A hollow box that carries a motor's power connector stands on a flat painted housing. The joint must keep out coolant spray and dust to IP65.
- Datum: the connector's axis, x across, y toward the motor's rear.
- The box's foot is 41.6 mm wide and runs from y = -31.5 to 22. Its front edge bows forward by 2.2 mm.
- Four M3 screws pass at x ±15.9, y ±15.9.
- Four metal feet, 2.6 mm across, at x ±16.2, y ±8.8, hold the joint 0.8 mm open and must touch bare metal.
- Wires, an earth terminal and a rubber bush fill the middle.
- Nothing may show outside the box.
- Oil mist, up to 90 °C, 20,000 a year.

A flat joint held at a fixed 0.8 mm gap suits a sheet gasket. Nitrile resists the oil, and a 1 mm sheet is squeezed by 20 %. A steel-rule die cuts it; the part needs no mould.

The outside follows the box's foot, set in by 0.8 mm. The rim is 2.3 mm wide. Along the sides, between the screws' pads, it is 1.7 mm wide: there its inner edge lies 18.3 mm from the middle, 0.8 mm clear of the metal feet.

Rubber keeps its volume, so the squeeze pushes each edge of the rim out by about 2.3 x 0.2 / 0.8 / 2 = 0.3 mm. The die's usual error of 0.25 mm and 0.1 mm of play on the screws bring that to 0.65 mm, which stays under the box. Behind the rear screws, where the rubber is 3.7 mm wide, the same sum gives 0.8 mm, just flush. A 3.1 mm rim flush with the foot would spread by 0.4 mm, and all of that would show.

An inner edge 17.7 mm from the middle, as a rim of even width would have, clears the feet by only 0.2 mm. That is less than the 0.35 mm of error and play, so a foot could land on rubber and lose its earth contact. With 0.8 mm, at least 0.45 mm is left before the squeeze. That pushes the 1.7 mm rim's inner edge 0.2 mm toward the feet, so at least 0.2 mm is left in the tight joint. The edge runs straight from pad to pad, since a 0.6 mm step beside each foot is too small to bend in the die's steel rule.

Round each screw the rim widens to a pad with a 3.2 mm hole, 2.5 mm of rubber toward the box's side and at least 3.1 mm on every other side. The rest of the middle is open for the wires.

CAD program (CadQuery, mm):

```python
"""Pedestal gasket."""

import cadquery as cq

GASKET_T = 1
POWER = dict(thread=34.9, mouth=30.6, flange=41, holes=31.8, rear=30, pin=2.4, sunk=2.8, key=0)  # 1 3/8-18 UNEF
SHELL_HOLE = 3.2
PEDESTAL_W, PEDESTAL_REAR = 41.6, 22
PEDESTAL_FRONT, PEDESTAL_BOW, PEDESTAL_R = 31.5, 2.2, 2.5  # front at foot
GASKET_WEB = 3.1  # from the box's outside to the rim's inner edge, and round the screw holes
GASKET_SET_IN = 0.8  # the squeezed rubber spreads, and must not show outside the box
STOP_X, STOP_D, STOP_ROOM = 16.2, 2.6, 0.8  # the box's metal feet, and the room between them and the rim


def square(pitch):
    return [(x * pitch / 2, y * pitch / 2) for x, y in ((-1, -1), (1, -1), (1, 1), (-1, 1))]


POWER_PLACES = square(POWER["holes"])


def pedestal_plate(inset=0.0):
    """The pedestal's foot, as thick as the gasket: straight sides and back, and a bowed front."""
    front = PEDESTAL_FRONT - inset
    side, rear = PEDESTAL_W / 2 - inset, PEDESTAL_REAR - inset
    return (
        cq.Workplane("XY")
        .moveTo(side, PEDESTAL_BOW - front)
        .lineTo(side, rear)
        .lineTo(-side, rear)
        .lineTo(-side, PEDESTAL_BOW - front)
        .threePointArc((0, -front), (side, PEDESTAL_BOW - front))
        .close()
        .extrude(GASKET_T)
        .edges("|Z")
        .fillet(max(PEDESTAL_R - inset, 1))
    )


def make_pedestal_gasket():
    # clears the feet, straight from pad to pad
    feet = (
        cq.Workplane("XY")
        .rect(2 * (STOP_X + STOP_D / 2 + STOP_ROOM), POWER["holes"])
        .extrude(GASKET_T)
    )
    pads = (
        cq.Workplane("XY")
        .pushPoints(POWER_PLACES)
        .rect(PEDESTAL_W - POWER["holes"], SHELL_HOLE + 2 * GASKET_WEB)
        .extrude(GASKET_T)
        .edges("|Z")
        .fillet(GASKET_WEB)
    )
    holes = cq.Workplane("XY").pushPoints(POWER_PLACES).circle(SHELL_HOLE / 2).extrude(GASKET_T)
    return (
        pedestal_plate()
        .cut(pedestal_plate(GASKET_WEB))
        .cut(feet)
        .union(pads)
        .intersect(pedestal_plate(GASKET_SET_IN))
        .cut(holes)
    )


result = make_pedestal_gasket()
```
